Please design the outer vacuum wall of a high-vacuum pump. Heights count from its foot, which stands on the base.

- Base: flat face with an O-ring groove from 81.5 to 85 mm radius. Six M5 screws rise 10 mm at 88.5 mm radius, at 0°, 60° and so on. Six 6 mm dowels rise 7.5 mm at 89 mm radius, at 10°, 70° and so on, with 0.6 mm end chamfers.
- Inside: a ring stack of 161.94 mm diameter ends at 124.5 mm and must be held down there. It stands on an O-ring, which presses it up and takes up its tolerances. Rotor blades of 75 mm radius turn above it up to 142 mm.
- Top: ISO-K 160 flange for claw clamps, face at 166 mm.
- A 6 mm copper water tube circles the foot, centreline at 95 mm radius and 11 mm height; it must draw heat from the wall.

A seized rotor puts 6 kN m between base and flange. Inside is high vacuum, with no paint. We need 1,000 a year.

The wall must be free of pores and its seats concentric, so I turn it from thick 6061 tube, with bore and seats in one chucking. A casting would risk leaks.

The bore is 162 mm, 0.03 mm per side over the stack. Its shoulder sits at 124.47 mm, so it touches the stack 0.03 mm early and pinches it. Above, a 76 mm radius leaves 1 mm round the blades.

Outside, the body has 94 mm radius and tapers to an 81 mm neck, giving the claws 21 mm behind the flange. The neck's 5 mm wall is the weakest full ring: 6 kN m gives 6×10⁶/(2π × 78.5² × 5) = 31 MPa in shear. The dowels press harder: 11.2 kN on 6 × 6.9 mm is about 270 MPa, which 6061 bears with a modest margin.

The water tube lies in a round-bottomed groove 2 mm deep, for contact over an arc instead of a line. Ten shallow grooves ring the body above it. The flange is 180 mm wide and 12 mm thick, with a 153 × 4.5 mm recess.

CAD program (FreeCAD, mm):

```python
"""Housing."""

import FreeCAD as App
import Part
from FreeCAD import Vector
from math import cos, radians, sin

BASE_Z = 114
HOUSING_R, NECK_R, SHOULDER_Z, NECK_Z, TOP_Z = 94, 81, 235, 247, 280
FLANGE_R, FLANGE_T, RECESS_R, RECESS_H, CLAW_R, CLAW_H, RIM_WIRE = 90, 12, 76.5, 4.5, (82.5, 87.5), 2, 3
RIB_Z, RIB_PITCH, RIBS, RIB_GAP, RIB_H = 133, 8, 10, 4, 2.5
DOWEL_UP = 7.5
DOWEL_HOLE = 6.2
UPPER, MIDDLE, LOWER = 8, 6, 4  # heights of the blade rows
STATORS = [LOWER, LOWER, MIDDLE, MIDDLE, UPPER, UPPER]
BORE_R = 76
STACK_R = 81
STACK_Z = 169
TOP_SPACER_H = 3
GAP = 1
PINCH = 0.03
FOIL = 0.5
STATOR_Z = [STACK_Z + sum(2 * (height + GAP) for height in STATORS[:i]) for i in range(len(STATORS))]
TUBE_D = 6
HOOP_R = 95
HOOP_Z = 125
BOND = 0.05


def polar(r, angle):
    return r * cos(radians(angle)), r * sin(radians(angle))


def circle_of(r, count, start=0):
    return [polar(r, start + 360 * i / count) for i in range(count)]


HOUSING_SCREWS = circle_of(88.5, 6)
DOWELS = circle_of(89, 6, 10)


def over(foot, *corners):
    """Corners (radius, height over the floor), counted from a piece's own foot."""
    return [(r, z - foot) for r, z in corners]


def section(outside, inside):
    """Half section of a turned piece, between two contours that both rise."""
    points = [Vector(r, 0, z) for r, z in outside + inside[::-1]]
    return Part.Face(Part.makePolygon(points + points[:1]))


def band(r0, r1, z0, z1):
    return section([(max(r0, r1), z0), (max(r0, r1), z1)], [(min(r0, r1), z0), (min(r0, r1), z1)])


def turned(face):
    return face.revolve(Vector(0, 0, 0), Vector(0, 0, 1), 360)


FLANGE_Z, CLAMP_Z = TOP_Z - FLANGE_T, STATOR_Z[-1] + FOIL + TOP_SPACER_H - PINCH  # the stack bears on the inner shoulder
HOUSING_OUT = over(BASE_Z, (HOUSING_R, BASE_Z), (HOUSING_R, SHOULDER_Z),
                   (NECK_R, NECK_Z), (NECK_R, FLANGE_Z), (FLANGE_R, FLANGE_Z), (FLANGE_R, TOP_Z))
HOUSING_IN = over(BASE_Z, (STACK_R + 0.5, BASE_Z), (STACK_R, BASE_Z + 3), (STACK_R, CLAMP_Z), (BORE_R, CLAMP_Z),
                  (BORE_R, TOP_Z - RECESS_H), (RECESS_R, TOP_Z - RECESS_H), (RECESS_R, TOP_Z))
RIB_GROOVES = [(HOUSING_R, HOUSING_R - RIB_H, z, z + RIB_GAP) for z in (RIB_Z - BASE_Z + RIB_PITCH * i for i in range(RIBS))]
CLAW_GROOVE = (*CLAW_R, FLANGE_Z - BASE_Z, FLANGE_Z - BASE_Z + CLAW_H)

housing = turned(section(HOUSING_OUT, HOUSING_IN))
for groove in RIB_GROOVES + [CLAW_GROOVE]:
    housing = housing.cut(turned(band(*groove)))

# Round the two corners at the bottom of the claw groove
claw_edges = [e for e in housing.Edges
              if isinstance(e.Curve, Part.Circle) and abs(e.CenterOfMass.z - CLAW_GROOVE[3]) < 1e-4]
housing = housing.makeFillet(1.8, claw_edges)

housing = housing.cut(Part.makeTorus(HOOP_R - BOND, TUBE_D / 2, Vector(0, 0, HOOP_Z - BASE_Z)))
housing = housing.cut(Part.makeTorus(FLANGE_R, RIM_WIRE / 2, Vector(0, 0, TOP_Z - FLANGE_T / 2 - BASE_Z)))
for x, y in HOUSING_SCREWS:
    housing = housing.cut(Part.makeCylinder(2.5, 12, Vector(x, y, 0)))
for x, y in DOWELS:
    housing = housing.cut(Part.makeCylinder(DOWEL_HOLE / 2, DOWEL_UP + 0.5, Vector(x, y, 0)))

result = housing
Part.show(result)
```
